Keeps water and dirt out of a pool robot's charge socket while it cleans. The owner pulls it out with wet fingers, and it must stay attached. 30,000 a year.

Measured from the flat seat on the hull, outward positive:

- Seat: a round recess, Ø45.5 mm at its foot.
- Socket: flange Ø27 mm, 2 mm high, with a well of Ø13 mm in it that goes down to −7 mm. Two Ø2 mm pins, 2.6 mm either side of the axis, reach up to −1 mm.
- Tether hole: Ø3.4 mm, 18 mm from the socket's axis, through the hull's wall, whose inside lies at about −4 mm. Behind the hole there is room to −25 mm.
- The cover must come out by 14 mm before it is swung aside.
- Chlorinated water to 3 m depth, and sun.

Plug, lid and tether can be one piece if the material stretches, so I press it in EPDM, which stands sun and chlorine.

The plug is about 13.7 mm across in a 13 mm well, and enters by 5 mm. At 3 m the water adds 0.03 × 133 mm², or 4 N, that pushes it further in. The plug is hollow, 10 mm across, so it clears the pins and gives way easily.

The disc is 45 mm wide and lies on the hull. A recess of 30 mm under it clears the socket's flange by 0.6 mm in height, so the disc's rim touches the hull first. A raised grip stands 3.4 mm above the disc, with a hollow 3 mm deep in its top.

The tether is a stem of 2.9 mm with a barb of 5 mm, to be pulled once through the 3.4 mm hole. It is 18 mm long, which leaves about 14 mm of travel behind the wall, just what is asked.

A barb of 4.2 mm would lap the hole by only 0.4 mm all round, or 4.8 mm²: a tug of 20 N would press on that with 4 MPa, about the modulus of such rubber, so the barb would fold and slip out. At 5 mm, and at full width for 2 mm, it has 10.6 mm² to bear on, and the same tug presses with 1.9 MPa.

A short tip would jam after 1.8 mm in a wall more than 3 mm thick, so nothing would show inside to pull by. So the tip runs out into a tail, 2.5 mm thick and 20 mm long, of which about 17 mm shows inside when the barb meets the hole. Wetted with soapy water, it is pulled from inside before the hull is closed, and then cut off at the barb's tip. That tip lies at −23 mm when the cover is shut, 2 mm short of the end of the room. In the mould a split insert forms the tether, so that the barb needn't be dragged out through the stem's 2.9 mm.

CAD program (build123d, mm):

```python
"""Charge cover. A rubber plug with a raised grip to pull it by, and a barbed stem that tethers it to the shell; z = 0 is its seat."""

import math
from build123d import *

DRAFT = 0.7
CHARGE_COVER_D = 45
TETHER_Y = 18
TETHER_LENGTH = 18
BARB_D, BARB, TAIL_D, TAIL = 5, 2, 2.5, 20  # the barb is at full width for BARB


def slope(degrees):
    return math.tan(math.radians(degrees))


def turns(corners):
    """Each corner with its radius and the directions into and out of it."""
    points = [Vector(c[0], c[1]) for c in corners]
    for k, p in enumerate(points):
        yield p, corners[k][2] if len(corners[k]) > 2 else 0, (p - points[k - 1]).normalized(), (points[(k + 1) % len(points)] - p).normalized()


def outline(corners, z=0):
    """A closed wire through corners (x, y) or (x, y, radius)."""
    ends, edges, up = [], [], Vector(0, 0, z)
    for p, r, u, v in turns(corners):
        back = r * math.tan(math.acos(max(-1, min(1, u.dot(v)))) / 2)
        ends.append((p - u * back + up, p + v * back + up, u))
    for (a, b, u), (c, _, _) in zip(ends, ends[1:] + ends[:1]):
        if (b - a).length > 1e-6:
            edges.append(Edge.make_tangent_arc(a, u, b))
        edges.append(Edge.make_line(b, c))
    return Wire(edges)


def peg(x, y, z0, z1, d, draft=DRAFT):
    """A boss or a core pin, d across at z0, narrowing toward z1."""
    height, base = abs(z1 - z0), Plane((x, y, z0), (1, 0, 0), (0, 0, z1 - z0))
    return Solid.make_cone(d / 2, d / 2 - height * slope(draft), height, base) if draft else Solid.make_cylinder(d / 2, height, base)


def turned(profile, angle=360):
    return Solid.revolve(Face(Plane.XZ * outline(profile)), angle, Axis.Z)


def plug(length, d=3.9):
    """A rubber pull-through plug that stands on z = 0; its barb begins at that length. The tail is cut off at the barb's tip once it is through."""
    r, barb, tail, tip = d / 2, BARB_D / 2, TAIL_D / 2, length + BARB + 3
    return turned(((0, -0.5), (r, -0.5), (r, length), (barb, length), (barb, length + BARB), (tail, tip), (tail, tip + TAIL), (0, tip + TAIL)))


r = CHARGE_COVER_D / 2
with BuildPart() as cover:
    add(turned(((0, 2.6), (15, 2.6), (15, 0), (r, 0), (r, 2.6, 1.5), (r - 6, 4.8, 8), (0, 4.8))))
    add(peg(0, 0, 2.6, -3, 13.8, 1) - peg(0, 0, -3, 2.6, 10, 1))
    add(Pos(0, TETHER_Y) * Rot(180, 0, 0) * plug(TETHER_LENGTH, 2.9))
    with BuildSketch(Plane.XY.offset(4)):
        add(Face(outline(((17, 3, 2), (-17, 3, 2), (-17, -14, 14), (17, -14, 14)))))
    extrude(amount=4.2, taper=12)
    with BuildSketch(Plane.XY.offset(8.2)):
        with Locations((0, -4.5)):
            SlotOverall(19, 6.5)
    extrude(amount=-3, taper=20, mode=Mode.SUBTRACT)
    add(peg(0, 13, 6, 3.6, 3.6, 0), mode=Mode.SUBTRACT)

result = cover.part
```
